Eight extension springs pull up on a heel shaft in a leg brace. Design the piece that gathers them on the shaft; we build 2 a year.

From the shaft's axis, y along it, x fore and aft:
- Two flanged bronze bushes carry the piece on the shaft. They are 15 mm outside and 12 mm long under collars 18 mm in diameter and 2 mm thick, one from each end.
- The springs stand at x ±7 and y ±9 and ±21. They are 11 mm outside, of 2.2 mm wire, with plain hooks whose wire centre reaches 7.6 mm past the coil.
- The coils' lower ends are 22 mm above the axis.
- A 6 mm guide rod with an M5 stud, 11 mm long, stands in the middle.
- The side plates' inner faces are 98 mm apart. A spacer 19.8 mm long on each side keeps the piece in the middle of the shaft.
- The side plates turn with the foot. They are rounded to 11 mm radius about the shaft, and with the foot level their top edge climbs forward from there at 21°.
- Peak pull 1.2 kN, shared by the springs, at every step.
- One spring must be replaceable without removing the shaft.

Each hook carries 150 N, so the task is packing, not strength. I mill a block of 6061, 24 mm deep and 54 mm long, rounded to 12 mm radius under the shaft so that it can rock.

Four slots, 4 mm wide and 12 mm deep, cross the top, and each takes the hooks of two springs. Two 4.1 mm holes run the whole length at x ±7 for 4 mm pins. The pins are 57 mm long, and a 6 mm head at one end and a clip at the other keep them in. The springs are dropped in slack and the pins slid through them. Sliding one out again frees a spring with the shaft still in place.

The 22 mm between block and side plate is too short for a pin, so it leaves over the plate's top edge. With the foot level, the front pin's axis passes 2.9 mm above that edge and its head needs 3 mm, so it catches. With the toes 10° down the axis is over 4 mm above the edge, and the pin comes out.

The pins lie 4.5 mm under the top. Adding half the pin and half the wire, 3.1 mm, gives the hook's 7.6 mm.

The 15 mm bore goes straight through for both bushes, and 2.5 mm of metal remains between it and the slots. The guide rod's M5 thread runs from the top into the bore, 14.5 mm long, in the wide land between the two middle slots.

The part in OpenSCAD (millimetres):

```openscad
// Lower yoke.

$fn = 96;

SPRING_ROWS = [-7, 7];
SPRING_FILES = [-21, -9, 9, 21];
YOKE_D = 24;
YOKE_W = 54;
YOKE_TOP = 22;
HOOK_SLOT = 4;
HOOK_DEPTH = 12;
HOOK_PIN = 4.5;
HOOK_HOLE = 4.1;
YOKE_BORE = 15;

eps = 0.01;

// What a yoke gives up to the springs' hooks: four slots, and two holes right through for the pins that are slid in after the hooks.
module hook_comb() {
    for (y = SPRING_FILES)
        translate([-YOKE_D, y - HOOK_SLOT / 2, YOKE_TOP - HOOK_DEPTH])
            cube([2 * YOKE_D, HOOK_SLOT, HOOK_DEPTH + eps]);
    for (x = SPRING_ROWS)
        translate([x, 0, YOKE_TOP - HOOK_PIN])
            rotate([90, 0, 0])
                cylinder(d = HOOK_HOLE, h = YOKE_W + 2 * eps, center = true);
}

module yoke_profile() {
    difference() {
        union() {
            circle(d = YOKE_D);
            translate([-YOKE_D / 2, 0])
                square([YOKE_D, YOKE_TOP]);
        }
        circle(d = YOKE_BORE);
    }
}

module yoke() {
    difference() {
        rotate([90, 0, 0])
            linear_extrude(height = YOKE_W, center = true)
                yoke_profile();
        hook_comb();
        cylinder(r = 2.5, h = YOKE_TOP + eps);
    }
}

yoke();
```
